This frame stands on a robot's turning base and holds its shoulder drive. Origin: turning axis, on the base's top face; x forward, y sideways, z up.

- Base top 162 x 81. Two tenons, 30 long and 16 high, at x = ±58, with their inner faces at y = 20.6. Four M5 screws pass through them toward -y at x = ±50 and ±66, z = 8.
- Drive axis along y at x = -6, z = 62.5. Its two Ø70 halves clamp on shoulders at y = 15.6 and 19.6 with eight M3 screws on a 62 mm circle. The motor half needs guiding as far as y = 5.1, and Ø56 clear through the middle.
- 2 mm covers on both sides, 81 over all.
- A circuit board, 64 x 44, on four M3 screws 54 x 31 apart, and two M6 lamps facing forward.
- A cable that comes up through a Ø25 hole on the turning axis, and a clip for it with one M4 screw.
- Shoulder torque up to 82 N m.
- Stay within 140 mm of the drive axis, where the elbow swings past.
- Yearly need: 100.

The drive wants two true seats back to back, and the board and wiring want room beside them. A block of 6061 milled from both sides gives both: a 7.5 mm upright web with a pocket on each side and 4 mm walls around. At 100 a year this needs no casting pattern.

The web is too thin to guide the motor half, so a collar with a 2.5 mm wall stands 8 mm out from it and makes the Ø70 seat 10.5 mm deep. Four millimetres of web stay between the shoulders for the screws to clamp.

The deeper pocket goes down 51.6 mm. Its 9.5 mm corners let a stout cutter reach the floor. The pockets cut inward at the top, which leaves solid metal for the cover screws and lamps.

The web bolts straight to the tenons. 82 N m over 116 mm is about 710 N, or 355 N on each M5 screw.

The model, in build123d:

```python
"""Turret. z starts at the robot's foot: the turning base's top face is at z = 166, not 0."""

import math
from types import SimpleNamespace as Sizes
from build123d import *

SHOULDER = (-6, 0, 228.5)  # on the drive axis; the turning axis is the z axis
COARSE = {2.5: 0.45, 3: 0.5, 4: 0.7, 5: 0.8, 6: 1, 8: 1.25}
CLEAR = {2.5: 2.9, 3: 3.4, 4: 4.5, 5: 5.5, 6: 6.6}
COVER_TAP = 5
LAMP_TAP = 6.5
LEAD_IN = 0.5
SHEET = 2  # thickness of the covers
TURRET_CLIP = (24, 174)
CLIP_REACH = 10
DRIVE_BOARD_HOLES = (54, 31)
PLINTH_TOP = 166
TENON_SCREW_X = (-66, -50, 50, 66)
TENON_SCREW_Z = 174
TURRET_L, TURRET_W, TURRET_EAVE, TURRET_RIDGE = 162, 81, 267, (-5, 310)
TURRET_WALL, TURRET_COLLAR, TURRET_POCKET_R, TURRET_BOARD_AT = 4, 2.5, 9.5, (54, 207)
COVER_SCREWS = ((71, 258), (-5, 299), (-71, 258))
TURRET_LAMP_Y = (-28.5, -16.5)
TURRET_LAMP_Z = 256.5
TURRET_LAMP_L = 16
SPLINE_TOP = -8.1
PILOT_TOP = SPLINE_TOP + 3  # one bored seat holds both the circular spline and the motor housing
IDLER_OVER = 1
HARNESS_SLOT_IN = 3.8
RACE_CLAMP_T = 3
RACE_LIP = 1.5
SEAL_T = 3
SEAL_CLEAR = 0.4
NUT_NOTCH_H = 1.5
STACK_SCREWS = 8
HUB_SCREW_GRIP = 5
CARRIER_PLAY = 0.3


def drive_size(**given):
    """A frame size of the drive, with the levels that follow from its gear set and output bearing."""
    s = Sizes(**given)
    s.seat = SPLINE_TOP - s.spline
    s.web_front, s.carrier_seat, s.web_back = s.seat + 2.5, s.seat - 4, s.seat - 5
    s.cup_face = s.seat - s.cup
    s.race_top = s.cup_face - RACE_CLAMP_T
    s.race_bottom = s.race_top - s.bearing.wide
    s.seal_top = s.race_bottom - RACE_LIP
    s.flange_top = s.seal_top + SEAL_CLEAR
    s.flange_face = s.flange_top - s.flange_t
    s.carrier_end = s.seal_top - SEAL_T - NUT_NOTCH_H - 0.3
    s.nut = s.bearing.od + 2
    s.lug_r = (s.od + s.nut) / 4
    s.idler = s.od + IDLER_OVER
    s.slot_r = s.od / 2 - HARNESS_SLOT_IN
    s.screw_seat = s.flange_face - HUB_SCREW_GRIP
    return s


LARGE = drive_size(od=70, pcd=62, spline=7.5, cup=21.3, teeth_d=50.8, boss=32, pilot=16, cup_pcd=24, cup_screws=8, washer=38, room=56,
                   bearing=Sizes(bore=50, od=61, wide=5), flange=48, flange_t=9.3, flange_pcd=40, seal=55, stator=56, rotor=33)  # strain wave size 20
PLATE_Y = 50  # here only a length that takes the cuts past the frame's sides
UP, DOWN = (Align.CENTER, Align.CENTER, Align.MIN), (Align.CENTER, Align.CENTER, Align.MAX)


def polar(radius, angle, centre=(0, 0)):
    return centre[0] + radius * math.cos(math.radians(angle)), centre[1] + radius * math.sin(math.radians(angle))


def circle_of(pcd, count, first=0):
    return [polar(pcd / 2, first + 360 * k / count) for k in range(count)]


def grid_of(size, centre=(0, 0)):
    return [(centre[0] + i * size[0] / 2, centre[1] + j * size[1] / 2) for i, j in ((1, 1), (-1, 1), (-1, -1), (1, -1))]


def outline(*corners, edge=0):
    """A face from corners (x, y), (x, y, "R", radius) or (x, y, "C", chamfer); other square outside corners are broken by edge."""
    points = [Vector(c[0], c[1]) for c in corners]
    hand = sum(a.cross(b).Z for a, b in zip(points, points[1:] + points[:1]))
    runs = []
    for k, (p, corner) in enumerate(zip(points, corners)):
        a, b = points[k - 1] - p, points[(k + 1) % len(points)] - p
        u, v, half = a.normalized(), b.normalized(), math.radians(a.get_angle(b)) / 2
        plain = edge and b.cross(a).Z * hand > 0 and half < 0.9 and p.X > 0 and min(a.length, b.length) > 2 * edge
        kind, size = corner[2:] or ("C", edge if plain else 0)
        back = size / math.tan(half) if kind == "R" else size
        crown = [p + (u + v).normalized() * (size / math.sin(half) - size)] if kind == "R" else []
        runs.append([p + u * back, *crown, p + v * back] if size else [p])
    edges = []
    for run, after in zip(runs, runs[1:] + runs[:1]):
        if len(run) > 1:
            edges.append(Edge.make_three_point_arc(*run) if len(run) == 3 else Edge.make_line(*run))
        edges.append(Edge.make_line(run[-1], after[0]))
    face = Face(Wire(edges))
    return face if face.normal_at().Z > 0 else -face


def drilled(d, depth):
    Cylinder(d / 2, depth, align=DOWN, mode=Mode.SUBTRACT)


def lead_in(d):
    Cone(d / 2, d / 2 + LEAD_IN, LEAD_IN, align=DOWN, mode=Mode.SUBTRACT)


def tapped(d, depth):
    """A blind thread, with its core hole two pitches deeper."""
    drilled(d, depth)
    drilled(round(d - COARSE[d] + 0.01, 1), depth + 2 * COARSE[d])


TURRET_HALF = TURRET_W / 2 - SHEET
TURRET_WEB = (-LARGE.web_front, -LARGE.web_back)
SHOULDER_XZ = (SHOULDER[0], SHOULDER[2])
TURRET_SCREWS = [(x, TENON_SCREW_Z) for x in TENON_SCREW_X]
WEB_THREADS = ((3, grid_of(DRIVE_BOARD_HOLES[::-1], TURRET_BOARD_AT)), (4, [(TURRET_CLIP[0], TURRET_CLIP[1] + CLIP_REACH)]), (5, TURRET_SCREWS))


def across(y, points, side=-1):
    """Places (x, z) at y that look to the near (-1) or far (1) side."""
    return [Pos(x, y, z) * Rot(-90 * side, 0, 0) for x, z in points]


def turret_outline():
    x = TURRET_L / 2
    return outline((-x, PLINTH_TOP), (x, PLINTH_TOP), (x, TURRET_EAVE, "R", 1), (*TURRET_RIDGE, "R", 1), (-x, TURRET_EAVE, "R", 1))


def turret_pocket():
    """The room on each side of the web; it is open below, and passes inside the three cover screws."""
    x, r, crown = TURRET_L / 2 - TURRET_WALL, TURRET_POCKET_R, COVER_SCREWS[1][1] - 4.5
    low, high = TURRET_EAVE - 25, TURRET_EAVE + 6
    return outline((-x, PLINTH_TOP - 2 * r), (x, PLINTH_TOP - 2 * r), (x, low, "R", r), (x - 18, high, "R", r), (TURRET_RIDGE[0] + 22, crown, "R", r),
                   (TURRET_RIDGE[0] - 19, crown, "R", r), (18 - x, high, "R", r), (-x, low, "R", r))


def stack_holes(s):
    return circle_of(s.pcd, STACK_SCREWS, 180 / STACK_SCREWS)


def web_seats(s):
    """Cuts the seats of a drive into its web. The wider bores on both sides of them meet only open pocket here."""
    with Locations((0, 0, PILOT_TOP)):
        drilled(s.od, PILOT_TOP - s.seat)
        lead_in(s.od)
    with Locations((0, 0, s.seat)):
        drilled(s.stator, PLATE_Y)
        with Locations(*stack_holes(s)):
            drilled(CLEAR[3], s.seat - s.carrier_seat)
    with Locations((0, 0, s.carrier_seat)):
        drilled(s.od, s.carrier_seat - s.web_back)
    with Locations((0, 0, s.web_back)):
        drilled(s.od + CARRIER_PLAY, PLATE_Y)
    with Locations((0, 0, PLATE_Y)):
        drilled(s.idler, PLATE_Y - PILOT_TOP)


with BuildPart() as turret:
    extrude(Plane.XZ * turret_outline(), TURRET_HALF, both=True)
    for y, side in zip(TURRET_WEB, (-1, 1)):
        extrude(Plane.XZ.offset(-y) * turret_pocket(), TURRET_W, dir=(0, side, 0), mode=Mode.SUBTRACT)
        with Locations(*across(side * TURRET_HALF, COVER_SCREWS, side)):
            tapped(4, COVER_TAP)
    with Locations(*across(TURRET_WEB[0], [SHOULDER_XZ])):
        Cylinder(LARGE.od / 2 + TURRET_COLLAR, TURRET_WEB[0] + PILOT_TOP, align=UP)
    with Locations(*across(0, [SHOULDER_XZ])):
        web_seats(LARGE)
    for d, points in WEB_THREADS:
        with Locations(*across(TURRET_WEB[0], points)):
            drilled(d, TURRET_WEB[1] - TURRET_WEB[0])
    with Locations(*[Pos(TURRET_L / 2, y, TURRET_LAMP_Z) * Rot(0, 90, 0) for y in TURRET_LAMP_Y]):
        drilled(6, LAMP_TAP)
        drilled(5, TURRET_LAMP_L)

result = turret.part
```
